- Seals one end of an air piston that slides in a bore with a flat.
- Datum: the bore's axis.
- Bore: 16.2 mm round, with a flat 7.3 above the axis. The flat is a smooth steel band, the rest anodised aluminium.
- Piston: 15 mm round, with a flat 6.7 above the axis. Its groove: 3.6 wide, root 11 mm round with a flat 4.7 above the axis.
- Pressure from one side only: 4 to 8 bar, peaks of 30.
- Speed up to 2 m/s, 900 mm strokes, filtered air.
- Friction matters: the piston gives only 81 N at 4 bar.
- It must not turn in its groove.
- 3,000 a year.

Low friction at 4 bar and a tight fit at 8 call for lips that the air itself presses out, so this is a U-cup and not a squeezed ring. It is injection moulded in polyurethane, which stands the wear of long strokes.

Outside and inside both carry the flat. The outer one follows the steel band, and the inner one locks on the groove's root so that the seal can't turn.

The seal is 3.2 mm long in its 3.6 mm groove. From a solid heel of 1.4 mm grow two lips, 1.8 mm long and 0.75 mm thick from root to tip. Free, the outside flares from 0.1 mm clear of the bore at the heel's front to 0.45 mm beyond it at the lip. The inner lip grips the root by 0.25 mm.

For low friction, both flares start at the heel's front, 1.4 mm from its back, so that the whole heel stays 0.1 mm clear of the bore. If they started at its back, the solid heel would stand 0.14 mm beyond the bore and 0.11 mm into the root at its front. That would squeeze it by 0.25 mm, 9% of its thickness, and it would rub like a squeezed ring. The outer lip's inner face starts 0.1 mm further in too, or the lip would be only 0.65 mm thick at its root, where it bends most.

The model, in CadQuery:

```python
"""Piston seal. A U-cup with a flat outside and inside; its lips point along +z, toward the pressure."""

import math

import cadquery as cq

BORE_D = 16.2  # with the inner band's flat, the area of a round 16
BORE_FLAT = 7.3  # underside of the seated inner band, above the bore's axis
SEAL_ROOT_D = 11
SEAL_L, SEAL_HEEL, SEAL_LIP, SEAL_SQUEEZE, SEAL_GRIP = 3.2, 1.4, 0.75, 0.45, 0.25
SEAL_PLAY = 0.1  # between the heel and the bore


def bore_section(inset, z=0, flat=BORE_FLAT):
    """The bore as the inner band closes it, a circle with a flat on top, made smaller by inset."""
    r, y = BORE_D / 2 - inset, flat - inset
    x = math.sqrt(r**2 - y**2)
    return cq.Workplane("XY", origin=(0, 0, z)).moveTo(x, y).threePointArc((0, -r), (-x, y)).close().val()


def loft(*sections):
    """A solid with straight sides from section to section."""
    return cq.Workplane(obj=cq.Solid.makeLoft(list(sections), True))


lips, heel = SEAL_L, SEAL_HEEL
root = (BORE_D - SEAL_ROOT_D) / 2

# Outside and inside run straight along the heel and flare only from its front, so that the heel doesn't rub
seal = (
    loft(bore_section(SEAL_PLAY), bore_section(SEAL_PLAY, heel), bore_section(-SEAL_SQUEEZE, lips))
    .cut(loft(bore_section(SEAL_PLAY + SEAL_LIP, heel), bore_section(SEAL_LIP - SEAL_SQUEEZE, lips)))
    .union(loft(bore_section(root - SEAL_LIP, heel), bore_section(root - SEAL_LIP + SEAL_GRIP, lips)))
    .cut(loft(bore_section(root), bore_section(root, heel), bore_section(root + SEAL_GRIP, lips)))
)

result = seal
```
